At a robot's elbow, eight M10 cap screws on a 55 mm circle clamp a soft aluminium deck (extruded 6063-T6), 9 mm thick, to the output flange of a reducer. Each is tightened to as much as 40 kN, and its head is 16 mm across over an 11 mm hole. Design what goes between the heads and the deck so that the aluminium doesn't yield and the joint keeps its preload under 210 N m of tilt and 210 N m of torque. It is fitted from below, overhead, through an 80 mm hole on the same axis. 1,500 robots a year, one elbow each.

Directly under a head, 40 kN on 106 mm² is about 380 MPa, too much for the soft deck. A 3 mm steel layer spreads each head's load to about 22 mm across, or 285 mm², and brings it down to some 140 MPa, under the 160 MPa that 6063-T6 bears at the least before it yields.

I make it one ring for all eight screws, so that the fitter holds up one part instead of eight. It is 76 mm across, which passes the 80 mm hole with 2 mm all round and reaches 2.5 mm beyond the heads. The middle is open, 30 mm across. The eight holes are 11 mm, like those in the deck.

C45 is hard enough under the heads. The ring is flat and its holes need no fit, so it is laser cut from sheet, tumbled to take off the burr, and blackened.

CAD program (CadQuery, mm):

```python
"""Output washer."""

import math
import cadquery as cq

CLEAR = {3: 3.4, 4: 4.5, 5: 5.5, 6: 6.6, 8: 9.0, 10: 11.0}


def circle_of(count, across, start=0):
    turns = [math.radians(start + 360 * k / count) for k in range(count)]
    return [(across / 2 * math.cos(t), across / 2 * math.sin(t)) for t in turns]


OUTPUT_SCREWS = circle_of(8, 55, 22.5)
OUTPUT_WASHER = (76, 3)

result = (
    cq.Workplane("XY")
    .circle(OUTPUT_WASHER[0] / 2)
    .circle(15)
    .pushPoints(OUTPUT_SCREWS)
    .circle(CLEAR[10] / 2)
    .extrude(OUTPUT_WASHER[1])
)
```
